A plush toy mouse for cats needs glossy black bead eyes, 400,000 a year. Each sits in a dimple about 10 mm across in the cheek. There the plush has a 2 mm hole and is squeezed to 0.9 mm thick. Behind it lies a loose plastic washer, 5.4 mm across and 1.2 mm thick with a 2.2 mm bore, which the eye must hold tight against the cloth. Cats will lick, claw and bite it, and it must not come off at a straight pull of 50 N.

The eye has to clamp cloth and washer for good, so I make dome and stem one piece of ABS. It moulds with a gloss and can be re-formed with heat.

The dome is 7 mm across and 2.1 mm high. It covers the hole by 2.5 mm all round, and its 0.6 mm straight edge sits down in the dimple, where the pile hides the parting line and gate.

The stem is 2.0 mm thick, free in the washer's 2.2 mm bore. It runs 2.1 mm to the washer's far face: 0.9 of cloth and 1.2 of washer. It is moulded longer, and the extra is hot-staked into a head 3.6 mm across and 1 mm high, which overlaps the washer by 0.7 mm a side.

At 50 N the stem carries 50 / 3.14 = 16 MPa, and the head shears at 50 / (π x 2 x 1) = 8 MPa. Both are well below the strength of ABS. The quality of the staking still needs a pull test.

CAD program (CadQuery, mm):

```python
"""Eye."""

import math

import cadquery as cq

PLUSH_T = 1.5  # backing and pile as one smooth layer
EYE_D, EYE_H, EYE_EDGE = 7, 2.1, 0.6
EYE_SINK = 0.3  # the eye crushes the pile
EYE_WASHER_T = 1.2
STEM_D, STEM_L = 2, PLUSH_T - 2 * EYE_SINK + EYE_WASHER_T  # through plush and washer
STAKE_D, STAKE_H = 3.6, 1  # the stem's end, hot-staked over the washer


def eye_on_stem(length):
    rise = EYE_H - EYE_EDGE
    dome_r = ((EYE_D / 2) ** 2 + rise**2) / (2 * rise)
    mid_x = EYE_D / 4
    mid_z = EYE_H - dome_r + math.sqrt(dome_r**2 - mid_x**2)
    return (
        cq.Workplane("XZ")
        .lineTo(EYE_D / 2, 0)
        .lineTo(EYE_D / 2, EYE_EDGE)
        .threePointArc((mid_x, mid_z), (0, EYE_H))
        .close()
        .revolve(360, (0, 0), (0, 1))
        .union(cq.Workplane("XY").circle(STEM_D / 2).extrude(-length))
    )


stake = cq.Workplane("XY", origin=(0, 0, -STEM_L)).circle(STAKE_D / 2).extrude(-STAKE_H)
eye = eye_on_stem(STEM_L).union(stake).faces("<Z").edges().fillet(STAKE_H / 2)

result = eye
```
